Datum: the tip of a cloth finger cap, and the inner face of its pad side.

- Job: keep a film force sensor in place under the fingertip, and let it be taken out for washing.
- The cap is 24 x 21 mm inside with 6 mm corner radii. At this depth its closed end lies 2.7 mm behind the tip. The closed end stops at this part: between the part and the pad face, the cap is open at the tip.
- The sensor's head is 18.3 mm across and 0.5 mm thick, centred 15.5 mm behind the tip. A 16 x 0.8 mm disc lies under it, and a 10 x 1 mm rubber disc on top.
- Its 6 mm wide tail leaves toward the tip.
- The bare finger slides in over this part from the other end and then presses with up to 100 N. The part must not take up load meant for the sensor.
- Sweat, frequent washing.
- 80 a year.

The finger enters from one end and the sensor's tail leaves at the other. So this is to be a pocket that opens at the tip and is shut toward the finger, where a loose edge would catch the nail.

It is a thin knit, 0.5 mm, which gives over the rubber disc and passes the finger's force straight on. The panel is 21.4 mm wide. At 2.2 mm above the pad face, the cap's rounded corners leave about that width, so the panel's edges meet the cap's sides and can be sewn there. It runs up to the closed end and has 6.5 mm corners to fit it.

At the finger's end a tongue slopes down to the cap's wall, which it meets 28 mm behind the tip. It forms the pocket's floor and stops the sensor's head within 2 mm. The slope also leads the fingertip up onto the panel. Panel and tongue are laser-cut as one blank and need one fold.

The tongue is 21.4 mm wide at the fold, about 19 mm halfway down and 12 mm at the wall, so that its sides follow the cap's rounded corners and can be sewn there. That shuts the pocket toward the finger. A straight tongue, 12 mm wide all the way, would leave 4.7 mm of the panel's edge loose on each side, up to 2.2 mm off the cap's wall, where it can catch the finger.

CAD program (build123d, mm):

```python
"""Cap liner.

The cap's tip is at y = 0, and Y points out of it. X points from the pad side to the nail, from the middle of the cap:
the pad side's inner face lies at x = -10.5. Z runs across the finger.
"""

import math
from build123d import *

RIB_GAP_W, RIB_GAP_DEPTH = 0.3, 0.25  # furrows of a ribbed tape; this part has none
FOLD_R = 1.5            # centre line of a sharp fold
STRETCH = 0.1           # the knit sinks this far into the puck, the rubber disc on the sensor
CAP_W = 27
CAP_T = 24
CAP_R = 7.5
CAP_WALL = 1.5
CROWN_R = 8
CROWN_DEPTH = 4.5
CROWN_SLOPE = 12
SENSOR_T = 0.5
SENSOR_DEPTH = 15.5     # of the head below the cap's tip
DISC_T = 0.8
PUCK_T = 1
LINER_T, LINER_W, LINER_FLOOR, LINER_LENGTH = 0.5, 21.4, 25.5, 28
POCKET_T = DISC_T + SENSOR_T + PUCK_T - STRETCH  # the liner is stretched over the puck


def past_rounds(*rounds):
    """A tape's centre line past rounds (x, y, radius): a positive radius turns left, and the ends have none."""
    runs = []
    for (x0, y0, r0), (x1, y1, r1) in zip(rounds, rounds[1:]):
        heading = math.atan2(y1 - y0, x1 - x0) - math.asin((r1 - r0) / math.hypot(x1 - x0, y1 - y0))
        left = Vector(-math.sin(heading), math.cos(heading))
        runs.append(Edge.make_line(Vector(x0, y0) - left * r0, Vector(x1, y1) - left * r1))
    edges = [runs[0]]
    for before, after in zip(runs, runs[1:]):
        edges += [Edge.make_tangent_arc(before @ 1, before % 1, after @ 0), after]
    return edges


def folded(radius, *corners):
    """A tape's centre line through corners (x, y), each rounded."""
    rounds = []
    for a, b, c in zip(*(map(Vector, corners[k:]) for k in range(3))):
        come, go = (b - a).normalized(), (c - b).normalized()
        centre = b + (go - come).normalized() * (radius / math.cos(math.radians(come.get_angle(go)) / 2))
        rounds.append((centre.X, centre.Y, math.copysign(radius, come.cross(go).Z)))
    return past_rounds((*corners[0], 0), *rounds, (*corners[-1], 0))


def rib_lines(width, ribs):
    """Where the furrows between an elastic's ribs lie across it."""
    return [width * (k / ribs - 0.5) for k in range(1, ribs)]


def tape(path, width, thick, ribs=1):
    """A tape along a path in XY, as wide as Z; the ribs are on the right of the path."""
    start = Plane(path[0] @ 0, x_dir=(0, 0, 1), z_dir=path[0] % 0)
    with BuildPart() as part:
        with BuildSketch(start) as section:
            Rectangle(width, thick)
            if ribs > 1:
                with Locations(*[(u, thick / 2) for u in rib_lines(width, ribs)]):
                    Rectangle(RIB_GAP_W, 2 * RIB_GAP_DEPTH, mode=Mode.SUBTRACT)
        sweep(section.sketch, Wire(path))
    return part.part


POCKET_Y = CAP_WALL - CAP_T / 2


def liner_path():
    # From its seam on the cap's pad side, over the puck as far as its middle: the sensor's pocket
    y = POCKET_Y + POCKET_T + LINER_T / 2
    return folded(FOLD_R, (POCKET_Y, -LINER_LENGTH), (y, -LINER_FLOOR), (y, -SENSOR_DEPTH))


def liner_panel():
    """The pocket's inner wall, across the finger and up from the fold, with the crown's shoulders."""
    top = -CROWN_DEPTH - (POCKET_Y + POCKET_T) * math.tan(math.radians(CROWN_SLOPE))
    with BuildSketch() as panel:
        Rectangle(LINER_W, top - (liner_path()[-1] @ 0).Y, align=(Align.CENTER, Align.MIN))
        fillet(panel.vertices().group_by(Axis.Y)[-1], CROWN_R - CAP_WALL)
    return panel.face()


tongue, panel = tape(liner_path(), LINER_W, LINER_T), liner_panel()
with BuildPart() as liner:
    add(tongue)
    extrude(Plane(liner_path()[-1] @ 0, x_dir=(0, 0, 1), z_dir=(-1, 0, 0)) * panel, amount=LINER_T / 2, both=True)
    # Trimmed to the cap's inside, so that the tongue's sides follow its rounded corners down to the wall
    with BuildSketch(Plane.XZ):
        RectangleRounded(CAP_T - 2 * CAP_WALL, CAP_W - 2 * CAP_WALL, CAP_R - CAP_WALL)
    extrude(amount=LINER_LENGTH + LINER_T, mode=Mode.INTERSECT)

result = liner.part
```
